The waist motor and gearbox of a small robot arm stand side by side on this plate, shafts down, with a belt joining them underneath.

Origin on the waist axis, x forward:

- Gearbox on top at the origin: 22 mm register, four M3 on a 31 mm square. It must be centred, as the whole arm turns on it.
- Motor on top at (0, −44.1): same face. It must slide at least 0.5 mm either way along y to tension the belt, which pulls with up to 63 N.
- The gearbox pulley's flange starts 6 mm below the gearbox face.
- Posts below at (±26, −62) and (±26, 11), M3 screws from above.
- Two pump spacers with 5 mm long M3 studs screw in from above at (26.5, −27) and (26.5, −12).
- Tilting moment from the arm: 10 N m.
- Yearly need: 300.

Only one of the two drives needs an exact place. The gearbox sits in a reamed 22 mm bore with a 0.3 mm lead-in. The motor gets a loose 25 mm opening and four slots that let it slide 0.8 mm each way along y, so the belt is tensioned without an idler.

The plate is 4 mm 6061, laser-cut. That leaves 2 mm between its underside and the pulley flange, and gives the pump's studs 4 mm of thread, so they need no nuts beside the belt. Between the two large openings there is still a 20 mm web, which takes the belt's pull.

The outline, 68 x 92 mm, follows the drives and the posts. Screw holes are drilled and tapped in the same jig that guides the reamer, so the gearbox, posts and pump keep their places relative to the axis.

The model, in CadQuery:

```python
"""Upper deck."""

import math
import cadquery as cq


def polar(r, angle, about=(0, 0)):
    return (about[0] + r * math.cos(math.radians(angle)), about[1] + r * math.sin(math.radians(angle)))


def circle_of(r, count, first=45, about=(0, 0)):
    return [polar(r, first + k * 360 / count, about) for k in range(count)]


def square_of(side, about=(0, 0)):
    return circle_of(side / math.sqrt(2), 4, 45, about)


def both_sides(points):
    """The points and their mirror images across the y axis."""
    return [*points, *[(-x, *rest) for x, *rest in reversed(points)]]


CLEAR = {2: 2.4, 3: 3.4, 4: 4.5, 5: 5.5}
LEAD_IN = 0.3
NEMA_HOLES = 31
NEMA_PILOT = 22
BELT_PITCH = 2
SMALL_TEETH = 20
LARGE_TEETH = 48
BASE_BELT = 158


def pitch_radius(teeth):
    return teeth * BELT_PITCH / (2 * math.pi)


def centres(belt, teeth=SMALL_TEETH):
    """Centre distance of the two pulleys on a belt of that length."""
    straight = belt - (teeth + LARGE_TEETH) * BELT_PITCH / 2
    step = pitch_radius(LARGE_TEETH) - pitch_radius(teeth)
    return (straight + math.sqrt(straight**2 - 8 * step**2)) / 4


DECK_T = 4
POSTS = both_sides([(26, -62), (26, 11)])
DECK_EDGE = both_sides([(28, -68), (31, -65), (31, -11), (34, -7), (34, 9), (19, 24)])
BASE_MOTOR_AT = (0, -centres(BASE_BELT))
PUMP_FEET = [(26.5, -27), (26.5, -12)]


def motor_cutout(body, at, pilot):
    """Opening and four slots in which a motor slides along y to tension its belt."""
    return (
        body.pushPoints([at])
        .hole(pilot)
        .pushPoints(square_of(NEMA_HOLES, at))
        .slot2D(1.6 + CLEAR[3], CLEAR[3], 90)
        .cutBlind(-DECK_T)
    )


deck = (
    cq.Workplane("XY")
    .polyline(DECK_EDGE)
    .close()
    .extrude(DECK_T)
    .edges("|Z")
    .fillet(1.5)
    .faces(">Z")
    .workplane(origin=(0, 0, 0))
)

result = (
    motor_cutout(deck, BASE_MOTOR_AT, 25)
    # a reamed bore with a lead-in on the top face
    .pushPoints([(0, 0)])
    .cskHole(NEMA_PILOT, NEMA_PILOT + 2 * LEAD_IN, 90)
    .pushPoints(POSTS + square_of(NEMA_HOLES))
    .hole(CLEAR[3])
    .pushPoints(PUMP_FEET)
    .hole(3)
)
```
